Each outside step of a cat house hangs on a left and a right bracket, 8,000 a year, out in the rain. From the corner where the wall's face meets the tread's underside, the 9 mm thick tread reaches 197 mm out, or 176 mm at its front corners, where a landing place for one cat means 80 N on a single bracket. Beside the bracket, under the tread, runs a batten 22 mm wide and 12 mm high with pilot holes 42 and 118 mm out and 6 mm down; the wall is 9 mm boards with a 15 mm batten behind, holed at 21 and 50 mm below the corner.

The bracket turns a load far out into a pull at the top and a push at its heel. I take the heel 76 mm down, which puts the upper wall screw 55 mm above it. At 80 N that screw pulls about 210 N. A 3.5 x 50 screw has 26 mm left in the bracket, in end grain, where I expect about 300 N; this needs a test.

It is 15 mm spruce, CNC routed and painted, with the grain along the 159 mm arm. Upright grain would let the arm snap off. The underside is a hollow 160 mm arc from a 25 mm wide heel to a 7 mm tip, so there is depth where the bending is. The arm's most stressed section is about 140 mm out, where it is 8 mm deep and would see about 19 MPa without help from the batten.

The heel is nearer its limit, because the wall's push on it, about 310 N, bends it across the grain. At the lower wall screw, 26 mm above the heel's end, that makes about 8,000 N mm on a section 47 mm wide and, less the pilot hole, 12.5 mm thick: about 1.7 MPa, where clear dry spruce splits at about 2.5 MPa. Rain and drying cracks can use up that margin, so the test must load a whole bracket, wetted and dried, through the tread's front corner. If the heel splits, the bracket must be ash, which is over twice as strong across the grain.

The two cross holes are countersunk on both faces, so one piece serves left and right.

The model, in CadQuery:

```python
"""Step bracket."""

import cadquery as cq

slat_t = 9
step_arm, step_drop, step_heel, step_tip, step_r = 159, 76, 25, 7, 160
bracket_screw_at = (42, 118)
bracket_t = 15
backing_t, step_screw_drop = 15, (21, 50)  # the wall screws come through a batten inside the wall, so far below the tread's underside
strip_t = 12
corner_screw = (3.5, 35)
long_screw = (3.5, 50)
pilot_d, clear_d = {3: 2, 3.5: 2.5, 4.2: 3.2}, {3: 3.5, 3.5: 4}


def pilots(screw, passes, points):
    """Pilot holes for a screw that first passes through so much of other pieces; ten diameters deep at most."""
    d = pilot_d[screw[0]]
    depth = min(screw[1] - passes + 0.5, 10 * d)
    return cq.Workplane("YZ").pushPoints(points).circle(d / 2).extrude(depth)


def bracket(arm, drop, heel, tip, radius):
    return (
        cq.Workplane("XY")
        .moveTo(heel, -drop)
        .radiusArc((arm, -tip), radius)
        .lineTo(arm, 0)
        .lineTo(0, 0)
        .lineTo(0, -drop)
        .close()
        .extrude(bracket_t / 2, both=True)
    )


p = bracket(step_arm, step_drop, step_heel, step_tip, step_r)
p = p.cut(pilots(long_screw, backing_t + slat_t, [(-drop, 0) for drop in step_screw_drop]))
for s in (-1, 1):  # countersunk on both faces, so it serves either side
    face = cq.Plane(origin=(0, -strip_t / 2, s * bracket_t / 2), xDir=(1, 0, 0), normal=(0, 0, s))
    p = (
        p.copyWorkplane(cq.Workplane(face))
        .pushPoints([(x, 0) for x in bracket_screw_at])
        .cskHole(clear_d[corner_screw[0]], 2 * corner_screw[0], 90)
    )

result = p
```
